- Fixes two battery plugs side by side in a robot's carriage, so that each can be pulled apart with one hand.
- Datum: the rolling axis for x and y; z = 0 is the plugs' underside.
- It hangs on two round aluminium tubes of 8 mm, parallel to z, at (-90.6, -36.1) and (-76.6, -60.4).
- Each mated pair is 18 long along y, 13 wide and 7 thick, centred at (-107.5, -46) and (-123.5, -49). The half toward -y is held; the other comes off toward +y.
- Pull: 30 N.
- A plate lies at z 7.5; a 5 mm shaft turns at (-129, -74), keep 10 mm away.
- The plugs may reach 50 °C.
- 12 a year.

The outer plug is the hard case: 30 N at 40 mm from the middle between the tubes makes 1,200 N mm, and on tubes 28 mm apart that is 43 N each way, besides the pull itself. So each tube gets a boss 14 mm across and 7.5 high. Its 8.2 mm bore has room for glue, and the bond's area of nearly 190 mm² makes the stress small.

The plugs lie in open channels 13.2 mm wide, with walls 4.5 high that stop them from twisting. The channels are only 9 mm long, half a mated pair, so the walls hold the fixed half and leave the other free. The plugs are glued in.

At the height given, though, fingers couldn't grip the inner plug: the plate would be 0.5 mm above it and the outer plug 3 mm beside it. So the holder is glued 15 mm farther down the tubes, with the plugs' underside at z = -15, which leaves 15.5 mm above the plugs for a finger. An 18 mm block between the plate and the bosses sets this height while the glue hardens. The shorter tube runs on 24 mm below the holder, so there is room. The leads must end 15 mm lower too, and that is asked of the wiring's designer.

The floor is 3 mm. Under the inner plug it narrows to 9 mm, and the pull on the outer plug, 14 mm farther out, bends it there with about 10 MPa. PETG stays stiff at 50 °C, where PLA begins to creep. Everything rises from one flat face, so it prints without support.

CAD program (build123d, mm):

```python
"""Plug holder. It sits on the two tubes, and the plugs' halves toward -y lie between its walls.
Here z = 0 is the holder's own underside, glued 18 mm below the brief's datum to make room for fingers; the plugs lie on z = 3."""

import math
from build123d import *

TOP, LEFT, DRIVE = ARM_ANGLES = (90, 210, 330)
PUSH_PLAY = 0.2
ROD_X = 96.5
ROD_Y = 14
CHAMFER = 0.5
SPACER_D = 8
T_PLUG_SIZE = (18, 13, 7)
T_PLUGS_AT = ((-107.5, -46), (-123.5, -49))
HOLDER_T, HOLDER_H, HOLDER_BOSS_R, HOLDER_WALL = 3, 7.5, 7, 2
BOTTOM = (Align.CENTER, Align.CENTER, Align.MIN)
HANGING = (Align.CENTER, Align.CENTER, Align.MAX)


def polar(r, angle):
    return r * math.cos(math.radians(angle)), r * math.sin(math.radians(angle))


def turned(x, y, angle):
    c, s = polar(1, angle)
    return x * c - y * s, x * s + y * c


def socket_tool(diameter, depth):
    """A hole along -z with a lead-in at its mouth."""
    with BuildPart() as tool:
        Cylinder(diameter / 2, depth, align=HANGING)
        Cone(diameter / 2, diameter / 2 + CHAMFER, CHAMFER, align=HANGING)
    return tool.part


length, width, _ = T_PLUG_SIZE
rods = [turned(ROD_X, y, LEFT) for y in (-ROD_Y, ROD_Y)]
pads = [(x, y - length / 4) for x, y in T_PLUGS_AT]
pad = (width + PUSH_PLAY + 2 * HOLDER_WALL, length / 2)
with BuildPart() as holder:
    with BuildSketch():
        Polygon(rods[0], pads[0], (pads[0][0], pads[0][1] - length / 4), rods[1], align=None)
        offset(amount=HOLDER_WALL)
    extrude(amount=HOLDER_T)
    with Locations(*pads):
        Box(*pad, HOLDER_H, align=BOTTOM)
        with Locations((0, 0, HOLDER_T)):
            Box(width + PUSH_PLAY, 2 * length, HOLDER_H, align=BOTTOM, mode=Mode.SUBTRACT)
    with Locations(*rods):
        Cylinder(HOLDER_BOSS_R, HOLDER_H, align=BOTTOM)
        with Locations((0, 0, HOLDER_H)):
            add(socket_tool(SPACER_D + PUSH_PLAY, HOLDER_H), mode=Mode.SUBTRACT)

result = holder.part
```
